Half-kilogram reels of solder wire, with a bore of 16 mm, hang on a 10 mm spindle that points at the operator and rises 8 degrees. Something at the spindle's free end must keep a turning reel from walking off when the machine shakes, yet let the operator change reels with one hand and no tool. The spindle's end is flat and has an M5 thread 12 mm deep in its centre. The yearly need is 300.

A nut or clip would have to come off at every change of reel. A fixed step is simpler: the reel passes over it when lifted and catches on it when it hangs. A collar of 13 mm goes through the 16 mm bore with 1.5 mm all round, and stands 1.5 mm proud of the 10 mm spindle. Together with the rising spindle that holds the reel.

I turn it from 6061 bar, 12 mm long, with 0.3 mm chamfers at both ends so that the reel's bore slides over. A 5.5 mm hole takes an M5 x 22 screw, which leaves 10 mm in the spindle's thread; its 8.5 mm head stays well inside the collar's outline. A groove 4 mm wide, down to 10 mm diameter, runs round the middle.

CAD program (FreeCAD, mm):

```python
"""Reel collar."""

import FreeCAD as App
import Part
from FreeCAD import Vector

CLEAR = {2: 2.4, 3: 3.4, 4: 4.5, 5: 5.5, 6: 6.6}
COLLAR_D, COLLAR_L, COLLAR_WAIST = 13, 12, (10, 4, 8)


def turned(*profile):
    """A profile of (diameter, z), revolved about z."""
    points = [Vector(d / 2, 0, z) for d, z in profile]
    half = Part.Face(Part.makePolygon(points + points[:1]))
    return half.revolve(Vector(0, 0, 0), Vector(0, 0, 1), 360)


def make_reel_collar():
    bore = CLEAR[5]
    waist, low, high = COLLAR_WAIST
    return turned(
        (bore, 0),
        (COLLAR_D - 0.6, 0),
        (COLLAR_D, 0.3),
        (COLLAR_D, low),
        (waist, low),
        (waist, high),
        (COLLAR_D, high),
        (COLLAR_D, COLLAR_L - 0.3),
        (COLLAR_D - 0.6, COLLAR_L),
        (bore, COLLAR_L),
    )


result = make_reel_collar()
Part.show(result)
```
